- Anchors one end of a gas spring that holds up a printer's hinged hood.
- It stands on a flat steel face: a frame rail 40 mm wide with a 3 mm wall, or the inside of the hood, which is 1.5 mm DC01 sheet.
- The spring's pivot axis lies 32 mm from that face.
- The pivot is a screw with an 8 mm shoulder and an M6 thread 11 mm long. The spring's eye is 10 mm wide, and its middle runs 6.8 mm beside the lug.
- The spring pushes with up to 300 N, as much as 46° off the lug's upright axis, and swings as the hood moves.
- Air up to 70 °C.
- 600 a year.

The load is small but sits beside the lug, so it bends it sideways. I cut the lug from 8 mm S235 plate by laser, weld it on and tap one M6 hole.

The thickness comes from the thread: 8 mm gives the M6 screw 1.3 diameters of engagement without a nut.

At the root the section is 24 x 8 mm. Sideways bending is 300 N x 10.8 mm over 256 mm³, or 13 MPa. Bending in the lug's plane is 300 x sin 46° x 32 over 768 mm³, or 9 MPa. Both are far below the steel's 235 MPa yield, so it needs no gusset.

The hood's sheet is too weak for the lug alone. Shared between the two sides of the 24 mm foot, the sideways bending is 3240 / (2 x 24) = 68 N·mm per mm of sheet, or 180 MPa in 1.5 mm, and DC01 can yield at 140 MPa. So I've asked the hood's designer for a 3 mm steel plate at each of its lugs, 120 x 80 mm with the 80 mm along the lug's width, with a slot of 25 x 9 mm round the foot, and welded to both lug and sheet. From the lug's middle it reaches 30 mm toward the hood's near side and 90 mm inward; the roof's foam needs a notch 75 mm deep for it. It can't be much longer than 80 mm, as the edge of the hood's earth boss is 47 mm from the right lug's middle. At the foot the plate's 3 mm brings this stress down to 45 MPa. At the plate's two 80 mm edges the sheet bears 3240 / (2 x 80) = 20 N·mm per mm, or 54 MPa. The pivot stays at 32 mm. The plate belongs to the hood, as the frame's rail needs none and is too narrow for it, so the model below is the lug alone.

The bending in the lug's plane is greater, 300 x sin 46° x 32 = 6900 N·mm. Shared between the plate's two 120 mm edges, it is 6900 / (2 x 120) = 29 N·mm per mm of sheet, or 77 MPa.

The lug reaches 12 mm past the axis, which leaves 9 mm of metal round the thread. Its two free corners have a 10 mm radius. It is symmetrical, so the same piece serves left and right, on the frame and in the hood.

The model, in OpenSCAD:

```openscad
// Strut lug. The origin is on the pivot's axis, midway through the plate; the foot that is welded down lies at y = -32.

$fn = 96;

LUG_T = 8;
LUG_W = 24;
LUG_HOLE = 32;
LUG_R = 10;
eps = 0.01;

module drill(d, depth) {
    translate([0, 0, -eps])
        cylinder(d = d, h = depth + 2 * eps);
}

module outline() {
    hull() {
        translate([-LUG_W / 2, -LUG_HOLE])
            square([LUG_W, LUG_HOLE + LUG_W / 2 - LUG_R]);
        for (side = [-1, 1])
            translate([side * (LUG_W / 2 - LUG_R), LUG_W / 2 - LUG_R])
                circle(r = LUG_R);
    }
}

translate([0, 0, -LUG_T / 2])
    difference() {
        linear_extrude(height = LUG_T)
            outline();
        drill(6, LUG_T);
    }
```
